- Stops a loader's front axle from sliding fore and aft under its frame.
- The axle has a flat pad on each side: 580 mm long, 150 mm wide, 28 mm thick, with 15 mm corner radii. It is bolted up against a steel frame pad of the same width that runs 30 mm past each end.
- The bolts are M24 in 25 mm holes, so they alone would let the axle shift.
- Worst load: 420 kN of wheel pull at stall, shared by the two sides, in either direction.
- The welded frame's pads are never exactly in place; no gap may remain.
- Wet, dirty, constantly reversing load.
- 240 a year.

A machined shoulder on the frame would need the axle's length held to tenths of a millimetre. A loose block set hard against the bolted axle, and only then welded to the frame pad, takes up any error by itself.

It is an S355 bar piece, 120 × 30 × 25 mm, flame-cut from 25 mm plate, with a bevel along the edge that is turned away from the axle. The 120 mm are the straight part of the axle pad's end between its two rounded corners, so the block bears over its full width. At 25 mm high it stays 3 mm short of the pad's other face. The 30 mm fill the ledge that the frame pad offers.

One block takes half the stall pull: 210,000 N / (120 × 25 mm²) = 70 MPa of pressure. With one at each end of each pad, both directions are held, and the bolts only have to clamp.

This asks for more weld than a square-edged block allows. It fills the ledge, so its long outer edge ends flush with the frame pad and leaves no corner for a fillet; 10 mm fillets on the two 30 mm ends alone would bear 210,000 N / (2 × 30 × 7 mm²) = 500 MPa, and S355 yields at 355. So the long outer edge that lies on the frame pad has a 22 mm bevel at 45°, which is filled with weld over all 120 mm. That weld bears 210,000 N / (120 × 22 mm²) = 80 MPa of shear and 210,000 N × 12.5 mm / (120 × 22² / 6 mm³) = 271 MPa of bending, together 304 MPa. Behind the rear blocks the frame's 40 mm side plate leaves a gap of only 20 mm, so there the weld is laid from both sides of that plate.

304 MPa is under the yield for a single pull, but under a constantly reversing load the weld would soon crack from its root. So the bolts' clamping must hold the daily pull by friction. The eight M24 bolts, of class 10.9, must be tightened to 240 kN each, on clean, dry and unpainted pads: 8 × 240 kN × 0.15 = 288 kN. At stall that leaves (420 − 288) / 2 = 66 kN for each block, and 304 MPa × 66 / 210 = 96 MPa in its weld. How many such stalls the root bears is still to be tested.

CAD program (CadQuery, mm):

```python
"""Axle chock. Set hard against the bolted axle and then welded, it takes the wheels' pull off the bolts."""

import cadquery as cq

AXLE_PAD_W = 150
CHOCK_W = 30
WELD_BEVEL = 22  # on the long outer edge that lies on the frame pad; the weld fills it

result = (
    cq.Workplane("XY")
    .rect(AXLE_PAD_W - 2 * 15, CHOCK_W)
    .extrude(-25)
    .edges(">Y and >Z")
    .chamfer(WELD_BEVEL)
)
```
